- Closes the output end of a small stepper motor, carries its front bearing and bolts it to the customer's plate. 2,000 a year.
- Datum: plate face, z = 0, z into the motor.
- Plate: 22 mm recess, 2 mm deep; four M3 screws on a 31 mm square, entering up to 4 mm.
- Stator: 42 mm square, face at z = 9, bore 26 mm. The cap must centre the bearing on that bore within 0.02 mm.
- Rotor: 25.86 mm across, starts at z = 10.8, runs free.
- Bearing: 16 × 5 mm, z = 1 to 6, slides in; its inner ring (8.5 mm outside) must not touch the cap. A 5 mm shaft passes out.
- Winding heads: an octagonal ring, 14.5 to 18.75 mm from the axis to its flats, from z = 9 down to 3.6.
- Four M3 screws from the far end clamp the motor and stop at z = 4.5 to 4.6.
- Bearing loads: 49 N sideways, 23 N toward the plate.

The winding heads need a deep ring-shaped room round a central boss, which suits a casting better than solid bar. I die-cast it in A380, with 1.5° draft outside and 3° in the room, and mill only what locates.

A 25.98 mm spigot enters the stator bore with 0.01 mm of play a side. It is 1.5 mm long and stops 0.3 mm short of the rotor. The bearing seat is 16.01 mm, so the two plays together stay at 0.015 mm.

The shaft hole is 9 mm: wider than the inner ring, so the seat's floor bears only on the outer ring. That floor is 3 mm thick, because the 22 mm pilot stands right in front of it, and it carries the 23 N easily.

The M3 threads run right through the cap. The clamping screws use the inner 4.5 mm and the plate's screws the outer 4.5 mm of the same holes. The outside is painted.

The part in CadQuery (millimetres):

```python
"""Front cap."""

import math
import cadquery as cq

FRAME = 42  # NEMA 17
HOLE_PITCH = 31  # NEMA 17
PILOT_D, PILOT_H = 22, 2  # NEMA 17 centring boss
FRONT_L = 9
SCREW_D = 3
SCREW_HOLES = [(x * HOLE_PITCH / 2, y * HOLE_PITCH / 2) for x, y in ((1, 1), (-1, 1), (-1, -1), (1, -1))]
CAP_CORNER, CAP_BLEND, CAP_EDGE = 4, 1.5, 0.6
DRAFT_OUT, DRAFT_IN = 1.5, 3
CAP_FLOOR, CAP_ROOM, CAP_ROOM_R, CAP_FILLET = 2, 38.5, 2, 0.8  # the room for the coil heads is an octagon
BOSS_D, BOSS_RECESS_D = 26.8, 21
SPIGOT_D, SPIGOT_H = 25.98, 1.5  # centres the cap in three sheets of the stator's bore
LEAD_IN = 0.3
SEAT_D = 16.01  # 625 bearing, sliding
FRONT_SEAT = 1
SEAT_L = 6
SHAFT_HOLE_D = 9
POLES = 8


def slope(degrees):
    return math.tan(math.radians(degrees))


def octagon(apothem, corner_r):
    return (
        cq.Sketch()
        .regularPolygon(apothem / math.cos(math.pi / POLES), POLES, 180 / POLES)
        .vertices()
        .fillet(corner_r)
    )


def cap_outline(inset):
    """The outline of the cap, moved inwards by the inset on every side."""
    side = FRAME - 2 * inset
    return (
        cq.Sketch()
        .rect(side, side)
        .vertices()
        .chamfer(CAP_CORNER - inset * (2 - math.sqrt(2)))
        .reset()
        .vertices()
        .fillet(CAP_BLEND - inset)
    )


def cap_skin(length):
    """The outside of an end cap, drafted from the face that meets the stator."""
    return (
        cq.Workplane("XY")
        .placeSketch(
            cap_outline(length * slope(DRAFT_OUT)),
            cap_outline(0).moved(cq.Location(cq.Vector(0, 0, length))),
        )
        .loft()
        .faces("<Z")
        .edges()
        .fillet(CAP_EDGE)
    )


def cap_room(length):
    """The ring-shaped room for the coil heads, between the wall and the bearing boss."""
    depth = length - CAP_FLOOR
    inset = depth * slope(DRAFT_IN)
    boss = cq.Solid.makeCone(BOSS_D / 2 + inset, BOSS_D / 2, depth, pnt=cq.Vector(0, 0, CAP_FLOOR))
    return (
        cq.Workplane("XY")
        .placeSketch(
            octagon(CAP_ROOM / 2 - inset, CAP_ROOM_R - inset).moved(cq.Location(cq.Vector(0, 0, CAP_FLOOR))),
            octagon(CAP_ROOM / 2, CAP_ROOM_R).moved(cq.Location(cq.Vector(0, 0, length))),
        )
        .loft()
        .cut(cq.Workplane(obj=boss))
        .faces("<Z")
        .edges()
        .fillet(CAP_FILLET)
    )


def cap_bore(length, seat):
    """Shaft hole, bearing seat with its lead-in, and the recess in front of it."""
    top = length + SPIGOT_H
    return (
        cq.Workplane("XZ")
        .polyline([
            (0, -PILOT_H), (SHAFT_HOLE_D / 2, -PILOT_H), (SHAFT_HOLE_D / 2, seat), (SEAT_D / 2, seat), (SEAT_D / 2, seat + SEAT_L - LEAD_IN),
            (SEAT_D / 2 + LEAD_IN, seat + SEAT_L), (BOSS_RECESS_D / 2, seat + SEAT_L), (BOSS_RECESS_D / 2, top), (0, top),
        ])
        .close()
        .revolve(360, (0, 0, 0), (0, 1, 0))
    )


spigot = cq.Workplane("XY", origin=(0, 0, FRONT_L)).circle(SPIGOT_D / 2).extrude(SPIGOT_H)
pilot = cq.Workplane("XY", origin=(0, 0, -PILOT_H)).circle(PILOT_D / 2).extrude(PILOT_H)
screws = cq.Workplane("XY").pushPoints(SCREW_HOLES).circle(SCREW_D / 2).extrude(FRONT_L)  # M3

result = (
    cap_skin(FRONT_L)
    .cut(cap_room(FRONT_L))
    .union(spigot)
    .union(pilot)
    .edges("<Z or >Z")
    .chamfer(LEAD_IN)
    .cut(cap_bore(FRONT_L, FRONT_SEAT))
    .cut(screws)
)
```
